This tube links the shoulder and elbow of a robot arm. The collars of its two end fittings stand 391 mm apart, and beyond each collar a stub 105.8 mm across reaches 35 mm into the tube, to be bonded there. Each stub has a radial 3 mm pin, 5 mm from its collar, that stands out 2 mm; both pins must line up on one side, so that the two joint axes come out parallel. An insulating sleeve with a 110.5 mm bore slides over the outside. Cable and air hose run through its middle. The shoulder can bend or twist the link with up to 433 Nm, and every kilogram here loads the shoulder. Volume: 100 a year.

A thin tube of large diameter gives the most stiffness for its mass, and the sleeve allows 110 mm outside. In 6061-T6 with a 2.5 mm wall, drawn tube is straight enough to use as it comes.

Its bore is not accurate enough for glue, so each end is bored to 106 mm, 36 mm deep. That leaves an even 0.1 mm glue line round the stub. The wall there is 2 mm, and 433 Nm of bending gives 24 MPa. In twist the glue bears 433 Nm on 11,650 mm² at a 53 mm radius, or 0.7 MPa.

A slot 3.1 mm wide and 8 mm deep in each end takes the stub's pin. Both slots lie on the same side, so the pins set the joints parallel while the glue cures. The length is 391 mm, from collar to collar.

The part in CadQuery (millimetres):

```python
"""Upper arm tube."""

import cadquery as cq

UPPER_ARM = 612
UPPER_TUBE_D = 110
TUBE_WALL = 2.5
TUBE_LAP = 35
TUBE_STOCK = 0.5
TUBE_SLOT = (3.1, 8)
COVER_WALL, STUB_GAP, COVER_PLAY = 2.4, 2.2, 1.5  # a cover's wall, its gap round a side port, and the gap between two covers that turn in each other
SKIRT_LAP = 26
SKIRT_GAP = STUB_GAP + COVER_WALL + COVER_PLAY
NECK = SKIRT_GAP + COVER_WALL + COVER_PLAY + SKIRT_LAP  # of a side port that carries the next joint, beyond its own radius

LARGE_PORT_X = 75 + NECK
MEDIUM_PORT_X = 74
CONE, COLLAR = 30, 6  # what a tube fitting shows between port and tube: at the shoulder, elsewhere


def seat_r(d, wall):
    """The bored end of a tube."""
    return d / 2 - wall + TUBE_STOCK


UPPER_TUBE_L = UPPER_ARM - LARGE_PORT_X - CONE - MEDIUM_PORT_X - COLLAR
d = UPPER_TUBE_D
wall = TUBE_WALL
length = UPPER_TUBE_L
lap = TUBE_LAP

seat, bore, deep = seat_r(d, wall), d / 2 - wall, lap + 1
tube = (
    cq.Workplane("XY")
    .circle(d / 2)
    .circle(bore)
    .extrude(length)
    .cut(cq.Workplane("XY").circle(seat).extrude(deep))
    .cut(cq.Workplane("XY", origin=(0, 0, length - deep)).circle(seat).extrude(deep))
)
slots = (
    cq.Workplane("YZ")
    .pushPoints([(0, 0), (0, length)])
    .slot2D(2 * TUBE_SLOT[1], TUBE_SLOT[0], 90)
    .extrude(d)
)

result = tube.cut(slots)
```
